The cap protects a cleaner's nozzle and, with its lid open, guides a loose MPO plug onto it. In mm: y from the tool's butt, x across, z deep.

- Nozzle: 5.2 x 9.54 at its shoulder, y 184.5, and 5.0 x 9.54 from y 189.4 to its tip at 198; key 2.4 wide, 0.6 proud on -x; waist 3.7 wide and 7.9 across in z, y 184.5 to 185.7. Two flutes for the tongues, 3.7 wide and 8.44 across in z, run from the tip to y 188, then ramp out at 20° to the full 9.54 at y 186.5.
- Plug: sleeve 7.7 x 12.59, housing 5.0 x 9.54, key 2.4.
- Lid: closes at y 207.3. Its 1.6 pin lies along z at x -6.15, y 209, free over 5.4. Its leg runs 1.5 behind the cap, with a groove below y 197, from x -2.5 to 0.5.
- Tether: cord 1.4, stud 2.8 x 0.7, through the +x wall at y 205.8.

Pushing it on must take less than 5.3 N, or the tool feeds tape. It comes off hundreds of times. 100,000 a year.

Polypropylene bends often without cracking, which the tongues need. The cap is moulded, parted along its length, with one core for each socket.

The lower socket is 5.2 x 9.84 at the nozzle's tip and widens towards the shoulder. The upper mouth, 7.8 x 12.8 and 3 deep, takes the plug's sleeve; below it a funnel leads housing and key into place.

Two tongues, 3.4 wide and 0.9 thick, hold the cap. They are 8.3 long and bend (9.54 − 7.9)/2 = 0.82 as they pass the nozzle's full width. At the bead that is a strain of 1.5 x 0.9 x 0.82/7.5² = 2%. The beads run down the nozzle's flutes and over the 20° ramps at their ends, which keeps the push low, an estimated 2.5 N, to be tested. They rest unbent in the waist, so they do not creep.

Outside, the cap is 10.5 x 15. A knuckle with a 1.3 throat clips round the lid's pin, a catch 2.3 high drops into the leg's groove, and a keyhole takes the tether's stud.

CAD program (CadQuery, mm):

```python
"""Guide cap."""

import cadquery as cq
from math import cos, radians, sin, sqrt, tan

RIB_DRAFT = 0.6
CORE_DRAFT = 0.5
PLAY = 0.2
FIT = 0.05
WALL = 1.4
SLOT = 1
SHOULDER_Y = 184.5
TIP_Y = 198
WAIST_Y = 185.7
RIDGE_Y = 186.4
WAIST_D = 7.9
PLUG_H = 5
PLUG_W = 9.54
PLUG_CROWN = 0.6
KEY_W = 2.4
KEY_H = 0.6
CAP_W = 10.5
CAP_D = 15
CAP_TOP = 207.3
LID_T = 2.5
MOUTH, FUNNEL = (7.8, 12.8, 3), 2.2  # takes an MPO plug's sleeve of 7.7 x 12.59, IEC 61754-7
SOCKET = (PLUG_H + PLAY, PLUG_W + 0.3)
TONGUE_Y, TONGUE_W, TONGUE_T, BEAD_LAND, BEAD_LEAD = 193, 3.4, 0.9, 0.2, 0.55
PIVOT_D = 1.6
KNUCKLE_R = 1.5
KNUCKLE_W = 5.2
THROAT = 1.3
THROAT_AT = 135
HINGE_GRIP = 0.08
PIVOT = (-(CAP_W + PIVOT_D) / 2 - 0.1, CAP_TOP + LID_T - PIVOT_D / 2)
CATCH_AT = (-2.5, 194)
CATCH_L = 2
CATCH = [(-0.2, 0), (-0.2, 1.5), (0.75, 2.3), (1.1, 2.3), (3, 1.4), (3, 0)]  # across, and how far behind the cap
STUD_Y = 205.8
TETHER_D = 1.4
STUD_D = 2.8
STUD_T = 0.7


def station(y):
    """A workplane across the tool, facing its tip."""
    return cq.Workplane(cq.Plane(origin=(0, y, 0), xDir=(1, 0, 0), normal=(0, 1, 0)))


def polar(r, angle, centre=(0, 0)):
    return centre[0] + r * cos(radians(angle)), centre[1] + r * sin(radians(angle))


def drafted_block(w, d, radius, height):
    """A rounded block with draft to either side of its parting line."""
    x = w / 2 - d / 2 * tan(radians(RIB_DRAFT))
    return (
        station(SHOULDER_Y)
        .polyline([(x, d / 2), (-x, d / 2), (-w / 2, 0), (-x, -d / 2), (x, -d / 2), (w / 2, 0)])
        .close()
        .extrude(height)
        .edges("|Y")
        .edges(">Z or <Z")
        .fillet(radius)
    )


def drafted_lane(y0, y1, w, d, taper, at=(0, 0)):
    """A rectangular lane from y0 to y1, narrowing by its taper."""
    shrink = 2 * abs(y1 - y0) * tan(radians(taper))
    return (
        station(y0)
        .moveTo(*at)
        .rect(w, d)
        .workplane(offset=y1 - y0)
        .moveTo(*at)
        .rect(w - shrink, d - shrink)
        .loft(ruled=True)
    )


def cap_sockets():
    """The cap's keyed sockets: one takes the nozzle from below, one guides a loose MPO plug from above."""
    reach, ledge = PLUG_H / 2 + KEY_H + PLAY, CAP_TOP - MOUTH[2]
    keyway = (reach, KEY_W + PLAY, -reach / 2)  # width, depth and centre

    x, z = SOCKET[0] / 2, SOCKET[1] / 2 - PLUG_CROWN
    crowned = [(x, -z), (x, z), (TONGUE_W / 2, z + 0.3), (-TONGUE_W / 2, z + 0.3),
               (-x, z), (-x, -z), (-TONGUE_W / 2, -z - 0.3), (TONGUE_W / 2, -z - 0.3)]
    lower = (
        station(SHOULDER_Y)
        .polyline(crowned)
        .close()
        .offset2D((TIP_Y - SHOULDER_Y) * tan(radians(RIB_DRAFT)), "intersection")
        .extrude(TIP_Y - SHOULDER_Y, taper=RIB_DRAFT)
        .union(drafted_lane(TIP_Y, SHOULDER_Y, keyway[0], keyway[1], -RIB_DRAFT, (keyway[2], 0)))
    )
    for side in (1, -1):  # pockets round the tongues
        lower = lower.union(
            drafted_lane(TONGUE_Y, SHOULDER_Y, TONGUE_W + 2 * SLOT, TONGUE_T + 2 * SLOT - 0.3, -CORE_DRAFT,
                         (0, side * (SOCKET[1] + TONGUE_T) / 2))
        )

    # this lane forms the tongues' inner faces
    upper = drafted_lane(TIP_Y, TONGUE_Y, TONGUE_W, SOCKET[1], CORE_DRAFT)
    length = ledge - FUNNEL - TIP_Y
    grow = 2 * length * tan(radians(CORE_DRAFT))
    for w, d, across in ((*SOCKET, 0), keyway):  # socket and keyway, each under a funnel
        upper = upper.union(
            station(TIP_Y)
            .moveTo(across, 0)
            .rect(w, d)
            .workplane(offset=length)
            .moveTo(across, 0)
            .rect(w + grow, d + grow)
            .workplane(offset=FUNNEL)
            .rect(*MOUTH[:2])
            .loft(ruled=True)
        )
    upper = upper.union(station(ledge).rect(*MOUTH[:2]).extrude(MOUTH[2]))
    for d, slot, depth in ((STUD_D + 2 * FIT, STUD_D + 2 * FIT, STUD_T), (TETHER_D, TETHER_D - 0.3, WALL)):  # keyhole for the tether
        neck = STUD_Y + sqrt((d / 2) ** 2 - (slot / 2) ** 2)
        upper = upper.union(
            cq.Workplane("YZ", origin=(MOUTH[0] / 2, 0, 0))
            .moveTo(CAP_TOP, slot / 2)
            .lineTo(neck, slot / 2)
            .threePointArc((STUD_Y - d / 2, 0), (neck, -slot / 2))
            .lineTo(CAP_TOP, -slot / 2)
            .close()
            .extrude(depth)
        )
    return lower, upper


root, tip, bead, end = SOCKET[1] / 2 - FIT, PLUG_W / 2 + 0.03, WAIST_D / 2, SHOULDER_Y + PLAY
tongue = [(TONGUE_Y, root), (RIDGE_Y, tip), (WAIST_Y, bead), (WAIST_Y - BEAD_LAND, bead), (end, bead + BEAD_LEAD),
          (end, bead + BEAD_LEAD + TONGUE_T), (RIDGE_Y, tip + TONGUE_T), (TONGUE_Y, root + TONGUE_T)]

cap = drafted_block(CAP_W, CAP_D, 0.8, CAP_TOP - SHOULDER_Y)
for socket in cap_sockets():
    cap = cap.cut(socket)

# two spring tongues whose beads drop into the nozzle's waist
spring = cq.Workplane("YZ").polyline(tongue).close().extrude(TONGUE_W / 2, both=True)
cap = cap.union(spring).union(spring.mirror("XY"))

hinge = cq.Plane(origin=(*PIVOT, 0), xDir=(*polar(1, THROAT_AT), 0), normal=(0, 0, 1))
jaw = [(0, THROAT / 2), (PIVOT_D / 2 - PLAY, THROAT / 2), (KNUCKLE_R, PIVOT_D / 2 + PLAY), (2 * KNUCKLE_R, PIVOT_D / 2 + PLAY)]
knuckle = (
    cq.Workplane("XY")
    .polyline([(-CAP_W / 2, CAP_TOP), (-MOUTH[0] / 2 - FIT, CAP_TOP), polar(KNUCKLE_R, 0, PIVOT), polar(KNUCKLE_R, -70, PIVOT)])
    .close()
    .extrude(KNUCKLE_W / 2, both=True)
    .union(cq.Workplane(hinge).circle(KNUCKLE_R).extrude(KNUCKLE_W / 2, both=True))
    .cut(cq.Workplane(hinge).circle((PIVOT_D - HINGE_GRIP) / 2).extrude(KNUCKLE_W / 2, both=True))
    .cut(
        cq.Workplane(hinge)
        .polyline([(x, -y) for x, y in jaw] + jaw[::-1])
        .close()
        .extrude(KNUCKLE_W / 2, both=True)
    )
)
cap = cap.union(knuckle)

# catch for the lid's leg, steep against opening
catch = (
    cq.Workplane("XZ", origin=(0, CATCH_AT[1], 0))
    .polyline([(CATCH_AT[0] + x, -CAP_D / 2 - out) for x, out in CATCH])
    .close()
    .extrude(-CATCH_L)
)
cap = cap.union(catch)

result = cap
```
